- Job: holds a proximity switch under a lifting slide, where it must see a steel dog on the fixed column at each end of the lift.
- Datum: the slide's front face. The slide is a 40 mm steel plate, and the bracket goes under its flat lower edge.
- The dog's face passes 95 mm behind the datum.
- The switch is 26 mm wide, 40 long and 12 thick, and hangs below the bracket. It looks toward the dog with a gap of 2.5 mm. Two M3 x 20 screws, 15 mm apart, sit 28 mm behind its sensing face.
- Load: the switch's 40 g. It must not shift when knocked, since the gap is small.
- 20 a year, in a dusty welding bay.

The gap puts the screws at 95 - 2.5 - 28 = 64.5 mm behind the slide's front face. A plain piece of 40 x 10 mm flat bar, 85 mm long, gets them there: 40 mm lies under the slide's edge for the weld and 45 mm stands out behind.

The bar ends 10 mm short of the dog and the switch reaches 7.5 mm past it. If something is bent, the cheap switch touches first and the bracket can't jam the lift.

S235 welds to the slide. The 10 mm thickness is for the threads: an M3 x 20 screw through a 12 mm switch has 8 mm left, and the bar takes all of it. At 40 mm wide, the bar covers the switch with 7 mm to spare on each side.

The bar is made without the switch's two holes. Drilled beforehand, they would fix the gap: the M3 screws have only about 0.2 mm of play each way in the switch, while the bar and the dogs are welded on and can each be 1 mm out, so the gap might come to anything from 0.5 to 4.5 mm. The holes are drilled in place, once the bar is welded and the slide runs on its rails. The two dogs may differ by 2 mm, which would leave the farther one 4.5 mm from the switch: measure from the bar's end to each, cover the rails, and grind the nearer dog back until both measure the same. Then hold the switch 2.5 mm off either dog, spot the holes through it, drill them 2.5 mm, tap them M3, and check that the switch sees both dogs.

The model, in build123d:

```python
"""Switch bracket. The slide's front face, the datum, lies at y = -590 and its lower edge at z = 0; the dog lies toward +y."""

from build123d import *

SKIM = 2.5  # the seats on the slide are milled this deep
RESIN = 2.5
GUIDE_H = 70
COLUMN_FACE = -480
LIFT_SEAT = COLUMN_FACE - RESIN
SLIDE_T = 40
SLIDE_BACK = LIFT_SEAT - GUIDE_H + SKIM
SLIDE_FACE = SLIDE_BACK - SLIDE_T
SENSOR_BRACKET = (40, 85, 10)


def point(axis, at, level):
    return Vector({"X": (level, *at), "Y": (at[0], level, at[1]), "Z": (*at, level)}[axis])


def across(axis, level):
    return {"X": Plane.YZ.offset(level), "Y": Plane.XZ.offset(-level), "Z": Plane.XY.offset(level)}[axis]


def outline(*points):
    """A flat face through points; a third number rounds that corner."""
    face = Face(Wire.make_polygon([p[:2] for p in points]))
    for u, v, radius in (p for p in points if len(p) > 2 and p[2]):
        face = face.fillet_2d(radius, [face.vertices().sort_by_distance((u, v, 0))[0]])
    return face if face.normal_at().Z > 0 else -face


def oblong(u0, u1, v0, v1, radius=0):
    return outline((u0, v0, radius), (u1, v0, radius), (u1, v1, radius), (u0, v1, radius))


def slab(face, a, b, axis="Z", draft=0):
    """A face drawn from a to b; with draft it narrows toward b."""
    placed, way = across(axis, a) * face, point(axis, (0, 0), b - a)
    if not draft:
        return Solid.extrude(placed, way)
    return Solid.extrude_taper(placed if placed.normal_at().dot(way) > 0 else -placed, way, draft)


def prism(face, a, b, axis="Z", draft=0, mode=Mode.ADD):
    add(slab(face, a, b, axis, draft), mode=mode)


def block(x0, x1, y0, y1, z0, z1, mode=Mode.ADD):
    prism(oblong(x0, x1, y0, y1), z0, z1, mode=mode)


# The switch's two M3 holes are drilled and tapped in place, once the slide runs on its rails, for they set its gap
w, l, t = SENSOR_BRACKET
with BuildPart() as part:
    block(-w / 2, w / 2, SLIDE_FACE, SLIDE_FACE + l, -t, 0)

result = part.part
```
